Between the gears and the motor of a thin wing servo sits this 30 × 10 mm block, filling depth 8 to 17 below the output face (X from the rear end, Y from the mid-plane). On the gear side it enters an 8 mm bore at X 24 and an 8.9 mm wide room, guides pins of 1.6 mm at X 12.7 and 1.2 mm at X 18.1, carries gears of 8.76 and 6.14 mm on them at depths 9.75 and 10.4, holds a 7 × 3 mm bearing at X 6.5 (underside at 12.9, 155 N), and stops a 1.6 mm wide lug on that axis 90° either side of the rear direction, at 330 N. Behind, it takes a 12 mm motor with a 4 mm nose at X 22 from depth 11, a 7.9 mm potentiometer at X 6.5 from depth 13.6 with its ear's M1.6 × 3 screw at X 10.8, Y 2.5, a 0.8 mm board at Y −1.4 and the bottom block's 8.4 mm wide bay, with M1.6 screws passing at X 1.5 and 28.5, Y ±3.5; we build 3,000 a year.

Almost every moving part meets this block, so position matters more than strength. It is milled from 6061-T6, with all gear-side seats and the motor's nose hole cut in one set-up.

A round pilot 4 mm tall enters the top block first and guides it on. Two posts follow it into the gear room. Their straight faces stand 0.8 mm past the output axis, half the lug's width, so the lug lands flat on them at 90°. The 330 N spreads over about 2 mm², or 165 MPa.

The deck under the smaller gear is only 0.6 mm thick, because the motor's face lies directly below. The bearing rests on a ledge with a 6.2 mm hole, which touches the outer ring alone.

The motor bore is 12.05 mm, leaving room for adhesive. It breaks through both broad sides, so I open windows 7.6 mm wide and keep 0.3 mm lands in place of knife edges. A 3.5 mm tongue locates the bottom block, and its 1 mm slot holds the board.

The part in FreeCAD (millimetres):

```python
"""Middle case."""

import math

import FreeCAD as App
import Part
from FreeCAD import Vector

CASE_L, CASE_W, CORNER_R = 30, 10, 1.5
UPPER_SEAM_Z = -8
LOWER_SEAM_Z = -17
EDGE = 0.15
LEAD_IN, PIN_LEAD_IN = 0.3, 0.1  # chamfers of seats and spigots, and of the small holes
SPIGOT_PLAY, PILOT_PLAY = 0.02, 0.04  # a side: of the tongue, and of the pilot and posts, which only guide
LIGHT_PRESS = 0.01
SCREW_D = 1.6
SCREW_HOLE_D, TAP_DRILL_D = 1.8, 1.25
TAP_PAST, DRILL_PAST = 0.6, 1.2  # thread and tap drill beyond a screw's tip
SCREW_XYS = [(x, y) for y in (CASE_W / 2 - CORNER_R, CORNER_R - CASE_W / 2) for x in (CORNER_R, CASE_L - CORNER_R)]

# Module, teeth of the pinion and of the wheel, face
MESH = {
    1: (0.15, 12, 40, 0.5),
    2: (0.2, 11, 43, 0.5),
    3: (0.3, 11, 25, 0.8),
    4: (0.3, 10, 26, 2.0),
    5: (0.4, 10, 21, 3.2),
}  # compound gear n is the wheel of mesh n on the pinion of mesh n + 1
CENTRES = {n: module * (small + large) / 2 for n, (module, small, large, face) in MESH.items()}
FACE = {n: face for n, (module, small, large, face) in MESH.items()}
OUTPUT_X = 6.5
PIN_B_X = OUTPUT_X + CENTRES[5]  # carries gears 2 and 4
PIN_A_X = PIN_B_X + CENTRES[4]  # carries gears 1 and 3
MOTOR_X = PIN_A_X + CENTRES[1]
PIN_D, PIN_L = {PIN_A_X: 1.2, PIN_B_X: 1.6}, {PIN_A_X: 10, PIN_B_X: 12}
PIN_HEAD_Z = {PIN_A_X: -0.95, PIN_B_X: -0.45}
PIN_FOOT_Z = {x: z - PIN_L[x] for x, z in PIN_HEAD_Z.items()}
PIN_GUIDE_D = {PIN_A_X: PIN_D[PIN_A_X] + 0.01, PIN_B_X: PIN_D[PIN_B_X] + 0.005}  # in the middle case, which pin B and the output's bearings locate
WHEEL_GAP = {4: 0.25, 3: 0.15, 2: 0.15, 1: 0.15}  # above each wheel
BOSS_H = 0.1
UPPER_BEARING, LOWER_BEARING = (5, 8, 2), (3, 7, 3)  # MR85 and 683: bore, outside, width
LOWER_SEAT_D = LOWER_BEARING[1] - LIGHT_PRESS
LIP_Z = -0.5
HUB_SHOULDER_H = 0.1
HUB_SHOULDER_Z = LIP_Z - UPPER_BEARING[2]
LUG_W = 1.6
WHEEL_TOP_Z = {5: HUB_SHOULDER_Z - HUB_SHOULDER_H}
for n in (4, 3, 2, 1):
    WHEEL_TOP_Z[n] = WHEEL_TOP_Z[n + 1] - FACE[n + 1] - WHEEL_GAP[n]
WHEEL_FOOT_Z = {n: z - FACE[n] for n, z in WHEEL_TOP_Z.items()}
GEAR_FOOT_Z = {n: WHEEL_FOOT_Z[n] - BOSS_H for n in WHEEL_GAP}
ROOM_W = 8.9
PILOT_X = 24
PILOT_SEAT_D = 8
WELL_W, WELL_Z = ROOM_W, GEAR_FOOT_Z[2]
SUMP_D, SUMP_Z = 6.6, GEAR_FOOT_Z[1]  # for the first wheel
PIN_GUIDE_Z = PIN_FOOT_Z[PIN_B_X] - 0.8
PILOT_Z, PILOT_D = -4, PILOT_SEAT_D - 2 * PILOT_PLAY  # it enters first, then the output's journal, pin B, the posts and pin A
POST_Z, POST_SPAN = -6.1, ROOM_W - 2 * PILOT_PLAY
STOP_X, POST_END_X, STOP_R = OUTPUT_X + LUG_W / 2, 10.4, 0.55
LOWER_BEARING_Z, LEDGE_HOLE_D, BEARING_WAY_D = -12.9, 6.2, 7.1  # the bearing's underside
MOTOR_Z = -11
NOSE_D = 4
MOTOR_BORE_D, MOTOR_MOUTH = 12.05, 0.2  # with room for the adhesive, and a lead-in
WINDOW_W = 7.6
POT_D, POT_H, POT_Z, POT_FLAT, POT_CORNER_R, POT_PLAY = 7.9, 3.2, -13.6, 3.35, 1.2, 0.05
POT_TURN = 30  # its screw stands beside pin B; the output's socket is turned with it, so that neutral is mid-track
POT_BACK_Z, POT_ROOM_Z = POT_Z - POT_H, POT_Z + 0.15
EAR_REACH = 5
EAR_T = 0.5
EAR_ROOM_W = 3.6
POT_SEAT_Z = POT_BACK_Z + EAR_T
POT_SCREW_L = 3
POT_SCREW_TIP_Z = POT_BACK_Z + POT_SCREW_L
BAY_X0 = 2.4
BAY_X1 = 15.6
BAY_W = 8.4
BAY_R = 2.5
TONGUE_X0, TONGUE_H = 12.8, 3.5  # the middle case's spigot in the bay
TONGUE_Z = LOWER_SEAM_Z - TONGUE_H
BOARD_T = 0.8
BOARD_Y = -1.8
BOARD_STEP_X = 14.7
GROOVE_W, GROOVE_Y, GROOVE_END_X = 1, BOARD_Y + BOARD_T / 2, BOARD_STEP_X - 0.25  # 0.1 of adhesive a side; the centre of its round end


def edges_at(part, z):
    return [e for e in part.Edges if abs(e.CenterOfMass.z - z) < 0.001]


def line(a, b):
    return Part.LineSegment(a, b).toShape()


def arc(a, b, c):
    return Part.Arc(a, b, c).toShape()


def cylinder(x, y, d, z0, z1):
    return Part.makeCylinder(d / 2, z1 - z0, Vector(x, y, z0))


def hole(x, y, d):
    return cylinder(x, y, d, LOWER_SEAM_Z - 1, PILOT_Z + 1)


def rounded_box(x0, x1, width, r, z0, z1):
    box = Part.makeBox(x1 - x0, width, z1 - z0, Vector(x0, -width / 2, z0))
    return box.makeFillet(r, [e for e in box.Edges if e.BoundBox.ZLength > 1])


def stadium(x0, x1, width, z):
    r = width / 2
    return Part.Face(Part.Wire([
        line(Vector(x0, -r, z), Vector(x1, -r, z)),
        arc(Vector(x1, -r, z), Vector(x1 + r, 0, z), Vector(x1, r, z)),
        line(Vector(x1, r, z), Vector(x0, r, z)),
        arc(Vector(x0, r, z), Vector(x0 - r, 0, z), Vector(x0, -r, z)),
    ]))


def pot_outline(z, play=0):
    r, flat, corner_r = POT_D / 2 + play, POT_FLAT + play, POT_CORNER_R + play
    # The centre of the upper corner's round, which touches the flat and the circle
    cx = flat - corner_r
    cy = math.sqrt((r - corner_r) ** 2 - cx ** 2)
    turn = math.atan2(cy, cx)
    mid_x, mid_y = cx + corner_r * math.cos(turn / 2), cy + corner_r * math.sin(turn / 2)
    end_x, end_y = r * math.cos(turn), r * math.sin(turn)
    return Part.Face(Part.Wire([
        line(Vector(flat, -cy, z), Vector(flat, cy, z)),
        arc(Vector(flat, cy, z), Vector(mid_x, mid_y, z), Vector(end_x, end_y, z)),
        arc(Vector(end_x, end_y, z), Vector(-r, 0, z), Vector(end_x, -end_y, z)),
        arc(Vector(end_x, -end_y, z), Vector(mid_x, -mid_y, z), Vector(flat, -cy, z)),
    ]))


POT_PLACE = App.Placement(Vector(OUTPUT_X, 0, 0), App.Rotation(Vector(0, 0, 1), POT_TURN))


def lug_sweep(z):
    """The room that the output gear's lug turns in; its straight side is the two stops."""
    r = ROOM_W / 2
    x, y = STOP_X - STOP_R, r - STOP_R
    d = STOP_R * math.sqrt(0.5)
    return Part.Face(Part.Wire([
        line(Vector(OUTPUT_X, -r, z), Vector(x, -r, z)),
        arc(Vector(x, -r, z), Vector(x + d, -y - d, z), Vector(STOP_X, -y, z)),
        line(Vector(STOP_X, -y, z), Vector(STOP_X, y, z)),
        arc(Vector(STOP_X, y, z), Vector(x + d, y + d, z), Vector(x, r, z)),
        line(Vector(x, r, z), Vector(OUTPUT_X, r, z)),
        arc(Vector(OUTPUT_X, r, z), Vector(OUTPUT_X - r, 0, z), Vector(OUTPUT_X, -r, z)),
    ]))


case = rounded_box(0, CASE_L, CASE_W, CORNER_R, LOWER_SEAM_Z, UPPER_SEAM_Z)

# The motor's bore, open to both broad sides; the windows' edges keep a land
case = case.cut(cylinder(MOTOR_X, 0, MOTOR_BORE_D, LOWER_SEAM_Z, MOTOR_Z))
case = case.cut(Part.makeBox(WINDOW_W, MOTOR_BORE_D + 1, MOTOR_Z - LOWER_SEAM_Z,
                             Vector(MOTOR_X - WINDOW_W / 2, -(MOTOR_BORE_D + 1) / 2, LOWER_SEAM_Z)))
case = case.cut(Part.makeCone(MOTOR_BORE_D / 2 + MOTOR_MOUTH, MOTOR_BORE_D / 2, MOTOR_MOUTH,
                              Vector(MOTOR_X, 0, LOWER_SEAM_Z)))

# A long round pilot and two posts guide the top case on; the posts also stop the output gear's lug
pilot = cylinder(PILOT_X, 0, PILOT_D, UPPER_SEAM_Z, PILOT_Z)
pilot = pilot.makeChamfer(LEAD_IN, edges_at(pilot, PILOT_Z))
posts = Part.makeBox(POST_END_X - STOP_X, POST_SPAN, POST_Z - UPPER_SEAM_Z,
                     Vector(STOP_X, -POST_SPAN / 2, UPPER_SEAM_Z))
posts = posts.makeChamfer(LEAD_IN, [e for e in edges_at(posts, POST_Z)
                                    if abs(abs(e.CenterOfMass.y) - POST_SPAN / 2) < 0.001])
case = case.fuse(pilot).fuse(posts).removeSplitter()
case = case.cut(lug_sweep(WELL_Z).extrude(Vector(0, 0, UPPER_SEAM_Z - WELL_Z)))

# Gear deck: gear 2 runs on the well's floor, gear 1 on the sump's
case = case.cut(stadium(PIN_B_X, PIN_A_X, WELL_W, WELL_Z).extrude(Vector(0, 0, PILOT_Z - WELL_Z)))
case = case.cut(cylinder(PIN_A_X, 0, SUMP_D, SUMP_Z, WELL_Z))
case = case.cut(hole(MOTOR_X, 0, NOSE_D))
case = case.cut(Part.makeCone(NOSE_D / 2 + EDGE, NOSE_D / 2, EDGE, Vector(MOTOR_X, 0, MOTOR_Z)))
case = case.cut(hole(PIN_A_X, 0, PIN_GUIDE_D[PIN_A_X]))
case = case.cut(cylinder(PIN_B_X, 0, PIN_GUIDE_D[PIN_B_X], PIN_GUIDE_Z, WELL_Z))
case = case.cut(Part.makeCone(PIN_GUIDE_D[PIN_B_X] / 2, PIN_GUIDE_D[PIN_B_X] / 2 + PIN_LEAD_IN, PIN_LEAD_IN,
                              Vector(PIN_B_X, 0, WELL_Z - PIN_LEAD_IN)))

# Lower bearing seat, on a ledge that touches the outer ring only
for d, z in ((BEARING_WAY_D, WELL_Z), (LOWER_SEAT_D, LOWER_BEARING_Z), (LEDGE_HOLE_D, POT_ROOM_Z)):
    case = case.cut(cylinder(OUTPUT_X, 0, d, z, POST_Z))
seat_lead_in = (BEARING_WAY_D - LOWER_SEAT_D) / 2
case = case.cut(Part.makeCone(LOWER_SEAT_D / 2, BEARING_WAY_D / 2, seat_lead_in,
                              Vector(OUTPUT_X, 0, WELL_Z - seat_lead_in)))

# Tongue for the bottom case, slotted for the board's head
tongue = rounded_box(BAY_X0 + SPIGOT_PLAY, BAY_X1 - SPIGOT_PLAY, BAY_W - 2 * SPIGOT_PLAY, BAY_R - SPIGOT_PLAY,
                     TONGUE_Z, LOWER_SEAM_Z)
tongue = tongue.makeChamfer(LEAD_IN, edges_at(tongue, TONGUE_Z))
tongue = tongue.common(Part.makeBox(CASE_L, CASE_W, TONGUE_H + 2, Vector(TONGUE_X0, -CASE_W / 2, TONGUE_Z - 1)))
groove = stadium(TONGUE_X0, GROOVE_END_X, GROOVE_W, TONGUE_Z).extrude(Vector(0, 0, TONGUE_H))
tongue = tongue.cut(groove.translated(Vector(0, GROOVE_Y, 0)))
case = case.fuse(tongue).removeSplitter()

# Potentiometer pocket, and the seat and thread for its ear
pocket = pot_outline(LOWER_SEAM_Z, POT_PLAY).extrude(Vector(0, 0, POT_ROOM_Z - LOWER_SEAM_Z))
case = case.cut(pocket.transformed(POT_PLACE.toMatrix()))
ear_room = stadium(0, EAR_REACH, EAR_ROOM_W, LOWER_SEAM_Z).extrude(Vector(0, 0, POT_SEAT_Z - LOWER_SEAM_Z))
case = case.cut(ear_room.transformed(POT_PLACE.toMatrix()))
ear = POT_PLACE.multVec(Vector(EAR_REACH, 0, 0))
for d, past in ((SCREW_D, TAP_PAST), (TAP_DRILL_D, DRILL_PAST)):
    case = case.cut(cylinder(ear.x, ear.y, d, POT_SEAT_Z, POT_SCREW_TIP_Z + past))
for x, y in SCREW_XYS:
    case = case.cut(hole(x, y, SCREW_HOLE_D))

result = case.removeSplitter()
Part.show(result)
```
